Close the right side of a cryostat's cabinet; 400 a year. x runs rearward from the cabinet's front, z up from the floor, depth inward from the panel's outside.

Corners (x, z): (1.5, 95), (448.5, 95), (448.5, 1025), (−236.5, 947), (−236.5, 824), (1.5, 628).

Screws enter its edges. M4, 18 mm deep: front z 121, 358, 594; knee slope, 35 and 275 mm up; top, −150, −110, 120, 380 along the slope. M4, 43 mm deep: rear z 130, 390, 450, 690, 990. M6, 16 mm deep: plinth x 70, 430. M4 threads wait only behind front 594 and rear 690, in the deck, and behind top −150 and −110, in the drive plate. The chamber's rim lies on the top edge; its 22 mm cable collar dips 6 mm below that edge, 426 mm along the slope and 24.5 mm deep.

A 38 mm shaft turns at (−123, 897); its pulleys reach out to depth 4. The condenser, 274 × 280 with a 230 mm fan, draws air at (225, 235). Service covers, 348 × 114, centre on (225, 783) and (225, 494), with M4 at ±167 and ±52.

A large flat side at 400 a year suits sheet: 2 mm DC01, laser-cut, folded and powder coated, with no tooling. The pulleys come within 4 mm of the outside, so 2 mm of steel leaves 2 mm of air.

All six edges fold inward. The folds stiffen the sheet and give the neighbouring panels a face to screw to. Most are 20 to 30 mm wide; the rear one is 52 mm, because its screws sit 43 mm in.

Two millimetres hold fewer than three M4 threads (2 / 0.7). The M4 screws therefore get clinch nuts wherever no thread waits behind, and plain 4.5 mm holes elsewhere.

A 238 mm opening faces the 230 mm fan, and rows of 8 mm holes round it feed the rest of the coil. The shaft passes a 42 mm hole with 2 mm all round.

The service openings are 320 × 94 mm, so the covers overlap by 14 mm at the ends and 10 mm above and below. The middle nuts lie only 5 mm from the long edges, where 14 mm round ears give them a seat.

The model, in build123d:

```python
"""Right panel. Its outside lies at y = -300, and depth runs toward +y."""

from math import cos, hypot, radians, sin, tan
from build123d import *

X, Y, Z = Vector(1, 0, 0), Vector(0, 1, 0), Vector(0, 0, 1)
ADD = Mode.ADD
CUT = Mode.SUBTRACT
BOTH, CLINCH = (-1, 1), 5.4  # hole of an M4 clinch nut


def on(frame, *point):
    return (frame * Pos(*point)).position


HALF = 300
DEPTH = 450
PLINTH_TOP = 95
SKIN = 1.5
PANEL = 2
SEAM_Z = 974
SEAM_SLOPE = 6.5
TOP = Pos(0, 0, SEAM_Z) * Rot(0, -SEAM_SLOPE, 0)


def seam(x, above=0):
    return x, SEAM_Z + x * tan(radians(SEAM_SLOPE)) + above / cos(radians(SEAM_SLOPE))


BACK, NOSE, KNEE_Z, KNEE_SLOPE = DEPTH - SKIN, -236.5, 628, 39.5
CHIN_Z = KNEE_Z + (SKIN - NOSE) * tan(radians(KNEE_SLOPE))
KNEE = Pos(SKIN, 0, KNEE_Z) * Rot(0, KNEE_SLOPE + 180, 0)
MIDDLE = DEPTH / 2
FLANGE_Y = 282
VENT_D, VENT_X, VENT_Z, VENT_FOOT = 8, 11.1, 17, 130
LOW_ROWS = [14, 15] + [16] * 11 + [15, 14, 12]
INTAKE_Z, INTAKE_D = 235, 238
BLANK_Z = 783
VENTED_Z = 494
COVER_HOLES = [(-167, 0), (167, 0), (0, -52), (0, 52)]
FRONT_SCREWS = [(0, s * FLANGE_Y, z) for z in (594, 358, 121) for s in BOTH]  # the first two also hold the deck
KNEE_SCREWS = [KNEE * Pos(d, s * FLANGE_Y, SKIN) for d in (35, 275) for s in BOTH]
REAR_SCREWS = [(DEPTH, s * 257, z) for z in (690, 990, 450, 390, 130) for s in BOTH]  # likewise
SILL_SCREWS = [(x, s * 284, PLINTH_TOP + PANEL) for s in BOTH for x in (70, 430)]
RIM_SCREWS = [(u, s * FLANGE_Y) for s in BOTH for u in (-150, -110, 120, 380)]  # the first two also hold the drive plate
LOOM_COLLARS = [(426, s * 275.5) for s in BOTH]
WHEEL_AT = (-123, 897)


def spot(axis, u, v, w):
    return Vector({"x": (w, u, v), "y": (u, w, v), "z": (u, v, w)}[axis])


def rounded(points, radii, closed=True):
    """A wire through the points, with its corners rounded."""
    corners = []
    for k, (p, r) in enumerate(zip(points, radii)):
        a, b = (points[k - 1] - p).normalized(), (points[(k + 1) % len(points)] - p).normalized()
        half = radians(a.get_angle(b)) / 2
        corners.append((p + a * (r / tan(half)), p + (a + b).normalized() * (r / sin(half) - r), p + b * (r / tan(half))) if r else (p,))
    edges = []
    for this, following in zip(corners, corners[1:] + corners[:closed]):
        edges += [Edge.make_three_point_arc(*this)] if len(this) > 1 else []
        edges += [Edge.make_line(this[-1], following[0])] if (this[-1] - following[0]).length > 1e-5 else []
    return Wire(edges)


def section(axis, points, level=0):
    return Face(rounded([spot(axis, *p[:2], level) for p in points], [sum(p[2:]) for p in points]))


def prism(axis, points, span, mode=ADD):
    extrude(section(axis, points, min(span)), max(span) - min(span), dir=spot(axis, 0, 0, 1), mode=mode)


def oblong(u, v, r=0):
    return [(u[0], v[0], r), (u[1], v[0], r), (u[1], v[1], r), (u[0], v[1], r)]


def about(half, middle=0):
    return middle - half, middle + half


def rods(d, places, way, length, mode=ADD):
    add([Solid.make_cylinder(d / 2, length, Plane(origin=p, z_dir=way)) for p in places], mode=mode)


def holes(d, places, way, depth):
    rods(d, places, way, depth, CUT)


def shifted(points, gaps, closed=True):
    """The corners of a line whose sides are each moved to their left by a gap."""
    p = [Vector(*q[:2]) for q in points]
    normals = [Z.cross(b - a).normalized() for a, b in zip(p, p[1:] + p[:closed])]
    out = []
    for k, q in enumerate(p):
        i, j = (k - 1, k) if closed else (max(k - 1, 0), min(k, len(normals) - 1))
        m, n, c = normals[i], normals[j], normals[i].dot(normals[j])
        q += m * gaps[i] if i == j else (m * (gaps[i] - c * gaps[j]) + n * (gaps[j] - c * gaps[i])) / (1 - c * c)
        out.append((q.X, q.Y))
    return out


def pan(axis, points, level, t, flanges):
    """Sheet with its outside at level and square flanges toward the sign of t: {side: (height, short at its start, short at its end)}."""
    r, up = abs(t), spot(axis, 0, 0, t / abs(t))
    floor = shifted(points, [2 * r * (k in flanges) for k in range(len(points))])
    prism(axis, floor, (level, level + t))
    for k, (height, first, last) in flanges.items():
        a, b = floor[k], floor[(k + 1) % len(floor)]
        run = spot(axis, b[0] - a[0], b[1] - a[1], 0)
        out, start = spot(axis, b[1] - a[1], a[0] - b[0], 0).normalized(), spot(axis, *a, level) + run.normalized() * first
        corners = [start + out * u + up * v for u, v in ((0, 0), (2 * r, 0), (2 * r, height), (r, height), (r, r), (0, r))]
        extrude(Face(rounded(corners, [0, 2 * r, 0, 0, r, 0])), run.length - first - last, dir=run.normalized())


def pad(place, length, width, r, depth, taper=0, mode=ADD):
    with BuildSketch(Plane(place)) as face:
        RectangleRounded(length, width, r)
    extrude(face.sketch, depth, taper=taper, mode=mode)


def way_of(place):
    return Plane(place).z_dir


def vents(rows, foot):
    return [(VENT_X * k, foot + VENT_Z * row) for row, n in enumerate(rows) for k in range(-n, n + 1)]


def side_panel(s):
    """What both side panels share; s is the sign of their y."""
    outline = [(SKIN, PLINTH_TOP), (BACK, PLINTH_TOP), seam(BACK), seam(NOSE), (NOSE, CHIN_Z), (SKIN, KNEE_Z)]
    pan("y", outline, s * HALF, -s * PANEL, {0: (25, 0, 0), 1: (52, 0, 0), 2: (28, 0, 0), 3: (20, 4, 6), 4: (30, 6, 24), 5: (30, 24, 0)})
    tip = [on(KNEE, 13, 0, w) for w in (-6, 0)]
    prism("y", [(SKIN, KNEE_Z), (SKIN, KNEE_Z - 13), (12, KNEE_Z - 13), (12, KNEE_Z + 10), *((q.X, q.Z) for q in tip)], (s * HALF, s * (HALF - PANEL)))
    holes(4.5, FRONT_SCREWS[:2], X, 5)
    holes(CLINCH, FRONT_SCREWS[2:], X, 5)
    holes(4.5, REAR_SCREWS[:2], -X, 5)
    holes(CLINCH, REAR_SCREWS[2:], -X, 5)
    holes(CLINCH, [k.position for k in KNEE_SCREWS], -way_of(KNEE), 5)
    holes(6.6, SILL_SCREWS, -Z, PANEL)
    holes(4.5, [on(TOP, *q, 0) for q in RIM_SCREWS[:2]], -way_of(TOP), PANEL)
    holes(CLINCH, [on(TOP, *q, 0) for q in RIM_SCREWS[2:]], -way_of(TOP), PANEL)
    pad(TOP * Pos(LOOM_COLLARS[0][0], s * 274, 0), 24, 26, 4, -PANEL, mode=CUT)  # for the rim's collar


field = [(x, z) for x, z in vents(LOW_ROWS, VENT_FOOT) if hypot(x, z - INTAKE_Z) > INTAKE_D / 2 + VENT_D]
with BuildPart() as p:
    side_panel(-1)
    holes(INTAKE_D, [(MIDDLE, -HALF, INTAKE_Z)], Y, PANEL)
    holes(42, [(WHEEL_AT[0], -HALF, WHEEL_AT[1])], Y, PANEL)
    for z in (BLANK_Z, VENTED_Z):
        prism("y", oblong(about(160, MIDDLE), about(47, z), 4), (-HALF, PANEL - HALF), CUT)
        rods(14, [(MIDDLE + u, -HALF, z + v) for u, v in COVER_HOLES[2:]], Y, PANEL)
        holes(CLINCH, [(MIDDLE + u, -HALF, z + v) for u, v in COVER_HOLES], Y, PANEL)
    holes(VENT_D, [(MIDDLE + x, -HALF, z) for x, z in field], Y, PANEL)

result = p.part
```
